Tools are bolted to the end of a robot's wrist, and this part is the face they bolt to. It sits on the output of the last reducer. Datum: the reducer's output face, looking outward.

- Tool side to ISO 9409-1-40-4-M6: 50 mm outside, 25 H7 recess 6 deep, four M6 on a 40 circle, a 6 mm dowel on the same circle.
- Reducer side: output disc 38 across, standing 4 mm proud of the fixed case, with six M4 threads, 9 deep, on a 22 circle. The screws must go in from the tool side.
- Loads: 44 N·m of bending and 23 N·m of torque at peak.
- A 4 mm gauge key must be able to set the joint's zero against the wrist.
- Tools are changed often; weld spatter and dust.
- Quantity: 300 a year.

Frequent tool changes wear threads and pilots, so I use 42CrMo4 with nickel against rust. The piece is round: it is turned from both sides, and the standard hole pattern is drilled, tapped and reamed in one set-up.

A skirt 3 mm deep reaches over the 38 mm disc and centres the flange. It stays 1 mm off the fixed case.

The body is 14 mm high. That gives the M6 threads 9 mm of depth with metal left under their core holes. The six M4 screws sit in 7.5 mm pockets that leave 4 mm under the heads, so an M4 × 10 takes 6 mm of thread. The pockets break into the wall of the 25 mm recess at six places, and the wall between them still centres the tool.

Bending loads the worst M4 with 2 × 44/(6 × 0.011) = 1.3 kN, and torque shears each with 350 N. High-tensile screws hold both by their preload. The 4 mm notch in the rim is for the gauge key. The centre of its round inner end lies 23 mm off the axis, which makes the notch 4 mm deep, with 1.9 mm of straight flank on each side to hold the key. With that centre on the rim, at 25 mm, the notch would go only 2 mm in, and all of that would be the half-round end, without straight flanks.

The model, in build123d:

```python
"""Tool flange."""

import math
from collections import namedtuple
from build123d import *

WRIST_LENGTH = 100
LEAD_IN = 0.6
NOTCH = 4
PITCH = {3: 0.5, 4: 0.7, 5: 0.8, 6: 1.0, 8: 1.25, 10: 1.5, 12: 1.75, 16: 2.0}
CLEAR = {3: 3.4, 4: 4.5, 5: 5.5, 6: 6.6, 8: 9, 10: 11, 12: 13.5, 16: 18}
Reducer = namedtuple("Reducer", "flange circle count screw nose pilot output out_circle out_count out_screw proud front back length bore")
J6_UNIT = Reducer(70, 62, 6, 4, 54, 46, 38, 22, 6, 4, 4, 20, 28, 31, 0)
J6_OUTPUT = 86
TOOL_FLANGE, TOOL_CIRCLE, TOOL_RECESS, TOOL_RECESS_DEPTH, TOOL_DOWEL = 50, 40, 25, 6, 6  # ISO 9409-1-40-4-M6
UP = (0, 0, 1)
LEFT = (0, 1, 0)
FRONT = (1, 0, 0)


def facing(way, x=0, y=0, z=0):
    """The plane through a point that looks the given way."""
    return Plane((x, y, z), x_dir=LEFT if way[0] else FRONT, z_dir=way)


def ring(circle, count, start=0):
    return [(circle / 2 * math.cos(a), circle / 2 * math.sin(a)) for a in (math.radians(start + 360 * k / count) for k in range(count))]


def outline(corners):
    """A face through corners (u, v), (u, v, radius) or (u, v, -chamfer)."""
    spots, edges, ends = [Vector(c[0], c[1]) for c in corners], [], []
    for k, (corner, p) in enumerate(zip(corners, spots)):
        size = corner[2] if len(corner) > 2 else 0
        a, b = (spots[k - 1] - p).normalized(), (spots[(k + 1) % len(spots)] - p).normalized()
        half = math.acos(max(-1, min(1, a.dot(b)))) / 2
        reach = size / math.tan(half) if size > 0 else -size
        ends.append((p + a * reach, p + (a + b).normalized() * (size / math.sin(half) - size) if size > 0 else None, p + b * reach))
    for (start, middle, end), following in zip(ends, ends[1:] + ends[:1]):
        if (end - start).length > 1e-6:
            edges.append(Edge.make_line(start, end) if middle is None else Edge.make_three_point_arc(start, middle, end))
        if (following[0] - end).length > 1e-6:
            edges.append(Edge.make_line(end, following[0]))
    sheet = Face(Wire(edges))
    return sheet if sheet.normal_at().Z > 0 else -sheet


def slab(u0, u1, v0, v1, radius, grow=0):
    return outline([(u, v, max(radius + grow, 0)) for u, v in ((u0 - grow, v0 - grow), (u1 + grow, v0 - grow), (u1 + grow, v1 + grow), (u0 - grow, v1 + grow))])


def oblong(w, h, radius, u=0, v=0):
    return slab(u - w / 2, u + w / 2, v - h / 2, v + h / 2, radius)


def half_section(corners):
    """The half section (radius, z) of a round piece."""
    return Plane.XZ * outline(corners)


def spun(corners, plane=Plane.XY):
    return plane * Solid.revolve(half_section(corners), 360, Axis.Z)


def prism(sheet, plane, start, end):
    return plane * Solid.extrude(sheet.moved(Pos(0, 0, start)), (0, 0, end - start))


Cut = namedtuple("Cut", "kind name plane points d depth")


def holes(name, plane, points, d, depth):
    return Cut("hole", name, plane, points, d, depth)


def dowels(name, plane, points, d, depth):
    return Cut("ream", name, plane, points, d, depth)


def taps(name, plane, points, d, depth):
    """Tapped holes; the core hole goes three pitches further."""
    return Cut("tap", name, plane, points, d, depth)


def notch(name, plane, start, end, depth, width=NOTCH):
    """A straight cut between two points."""
    return Cut("notch", name, plane, [start, end], width, depth)


def slot(start, end, width):
    run = Vector(end) - Vector(start)
    return (Pos(Vector(start) + run / 2) * Rot(0, 0, math.degrees(math.atan2(run.Y, run.X))) * oblong(run.length + width, width, width / 2))


def cutter(cut):
    if cut.kind == "patch":
        return prism(cut.d, Plane.XY, 0, cut.depth)
    r, deep = cut.d / 2, -cut.depth
    if cut.kind == "face":
        return spun([(0, 0), (r, 0), (r, cut.depth), (0, cut.depth)])
    if cut.kind == "back":
        return spun([(r, 0), (r + 18, 0), (r + 18, deep), (r, deep)])
    if cut.kind == "seat":
        return spun([(0, 0), (r + LEAD_IN, 0), (r, -LEAD_IN), (r, deep), (0, deep)])
    if cut.kind == "tap":
        core, floor = r - PITCH[cut.d] / 2, deep - 3 * PITCH[cut.d]
        return spun([(0, 0), (r, 0), (r, deep), (core, deep), (core, floor), (0, floor)])
    return spun([(0, 0), (r, 0), (r, deep), (0, deep)])


def machine(cuts):
    """Takes the machined features off the piece that is being built."""
    for cut in cuts:
        if cut.kind in ("notch", "slot"):
            add(prism(slot(*cut.points, cut.d), cut.plane, -cut.depth, 1), mode=Mode.SUBTRACT, clean=False)
        else:
            tool = cutter(cut)
            add([tool.moved(cut.plane.location * Pos(u, v)) for u, v in cut.points], mode=Mode.SUBTRACT, clean=False)


TOOL_H, TOOL_SCREWS, DOWEL_AT = WRIST_LENGTH - J6_OUTPUT, ring(TOOL_CIRCLE, 4, 45), [(0, TOOL_CIRCLE / 2)]
J6_OUTPUT_SCREWS = ring(J6_UNIT.out_circle, J6_UNIT.out_count)
TOOL_FLANGE_CUTS = [holes("screw pockets", facing(UP, z=TOOL_H), J6_OUTPUT_SCREWS, 7.5, TOOL_H - 4), holes("output screws", facing(UP, z=4), J6_OUTPUT_SCREWS, CLEAR[4], 4),
                    taps("tool screws", facing(UP, z=TOOL_H), TOOL_SCREWS, 6, 9), dowels("dowel", facing(UP, z=TOOL_H), DOWEL_AT, TOOL_DOWEL, 8),
                    notch("J6 zero mark", facing(UP, z=TOOL_H), (0, 2 - TOOL_FLANGE / 2), (0, -TOOL_FLANGE / 2 - 3), 8)]  # it starts inside the rim, so that straight flanks hold the gauge key


def tool_flange_blank():
    pilot, recess = J6_UNIT.output / 2, TOOL_RECESS / 2
    return [(0, 0), (pilot, 0), (pilot, -3, -0.4), (TOOL_FLANGE / 2, -3, -0.5), (TOOL_FLANGE / 2, TOOL_H, -0.5), (recess, TOOL_H, -0.4), (recess, TOOL_H - TOOL_RECESS_DEPTH), (0, TOOL_H - TOOL_RECESS_DEPTH)]


blank = tool_flange_blank()
cuts = TOOL_FLANGE_CUTS

with BuildPart() as piece:
    revolve(half_section(blank), Axis.Z)
    machine(cuts)

result = piece.part
```
